Behind the suction mouth of a robot vacuum, fine dust slips away under the cover. A piece is needed there that holds it back for the air to take. Datum: the mouth's rear edge on the floor; x runs rearward.

- It mounts under the cover's flat underside, at height 3.5 mm, from x 0 to 13.2. Two windows for the cover's snap arms open there, from x 8 to 10.5, at 34 to 50 mm to each side of the middle.
- Four pegs, 3.3 mm thick, point down from there to height 1.8. They stand at x 5.6, at 24 and 66 mm to each side of the middle.
- The mouth is 147 mm wide, and its full width must be closed.
- The cover floats with the floor and may put up to 2.5 N on this piece.
- The robot drives forward at 0.29 m/s over tiles, boards and rugs, which must not be scratched.
- 300,000 a year.

A soft squeegee closes the gap, and the floating cover lifts it over raised joints. TPE can be injection moulded in short cycles, where rubber would have to cure.

The lip has a flat foot, 12.6 mm wide and 1.5 mm thick, which leaves a broad face for bonding and covers both windows. Four 3.1 mm holes grip the 3.3 mm pegs and keep the lip straight while the adhesive sets. The pegs end 0.2 mm below the foot, well clear of the floor.

The blade hangs from the foot's front edge, right behind the mouth, so dust stops where the air is fastest. It just reaches the floor. It tapers from about 1.7 mm at the root to 0.8 mm at the tip, so the tip yields first. But only 2 mm of it hangs free: even the whole 2.5 N, pushing rearward on the tip, would bend it by only about 0.1 mm in a TPE of 3 MPa. It runs the full 147 mm.

The foot's underside also has two shallow panels, 0.3 mm deep.

CAD program (build123d, mm):

```python
"""Roller lip. A squeegee behind the mouth: its foot is pegged and bonded under the cover, and its blade trails on the floor.
Here the mouth's rear edge lies at x = 34.4; z = 0 is the floor."""

from math import radians, tan
from build123d import *

DRAFT = 0.6
MOUTH = (3.6, 34.4, -73.5, 73.5)
MOUTH_Z = 3.5
LIP_PEGS = [(40, y) for y in (-66, -24, 24, 66)]
LIP_W, LIP_T, LIP_PANEL = 12.6, 1.5, (38, 43, 46, 60)


def outline(points, r=0):
    """A face on XY through the corners (x, y) or (x, y, radius)."""
    face = Face(Wire.make_polygon([(p[0], p[1], 0) for p in points]))
    for p in points:
        if radius := p[2] if len(p) > 2 else r:
            face = face.fillet_2d(radius, [face.vertices().sort_by_distance((p[0], p[1], 0))[0]])
    return face if face.normal_at().Z > 0 else -face


def rect(x0, x1, y0, y1, r=0):
    return outline([(x0, y0), (x1, y0), (x1, y1), (x0, y1)], r)


def prism(sketch, z0, z1, draft=DRAFT):
    """The sketch extruded from z0 to z1, narrowing on the way by the draft."""
    way = Vector(0, 0, 1 if z1 > z0 else -1)
    solid = Solid.extrude(Pos(0, 0, z0) * sketch.faces()[0], (0, 0, z1 - z0))
    flanks = [f for f in solid.faces() if abs(f.normal_at().Z) < 0.5]
    return solid.draft(flanks, Plane((0, 0, z0), z_dir=way), draft) if draft else solid


def slab(sketch, z0, z1):
    return prism(sketch, z0, z1, 0)


def post(x, y, d, z0, z1, draft=DRAFT):
    """A boss or a core pin of diameter d at z0."""
    place, high = Plane((x, y, z0), x_dir=(1, 0, 0), z_dir=(0, 0, 1 if z1 > z0 else -1)), abs(z1 - z0)
    return Solid.make_cone(d / 2, d / 2 - high * tan(radians(draft)), high, place) if draft else Solid.make_cylinder(d / 2, high, place)


def pin(x, y, d, z0, z1):
    return post(x, y, d, z0, z1, 0)


def along_y(sketch, y0, y1, draft=0):
    """A sketch in (x, z), extruded from y0 to y1."""
    return Plane.XZ * prism(sketch, -y0, -y1, draft)


def both(*solids):
    """The features and their mirror images on the robot's left."""
    return [*solids, *(s.mirror(Plane.XZ) for s in solids)]


def join(*solids):
    add(list(solids))


def cut(*solids):
    add(list(solids), mode=Mode.SUBTRACT)


x, foot = MOUTH[1], MOUTH_Z - LIP_T
with BuildPart() as lip:
    join(along_y(outline([(x, MOUTH_Z), (x + LIP_W, MOUTH_Z), (x + LIP_W, foot), (x + 2, foot, 0.5), (x + 2, 0), (x + 1.2, 0), (x, foot + 0.6)]), *MOUTH[2:]))
    cut(*(pin(x, y, 3.1, 0, 5) for x, y in LIP_PEGS), *both(slab(rect(*LIP_PANEL, 0.5), 0, foot + 0.3)))

result = lip.part
```
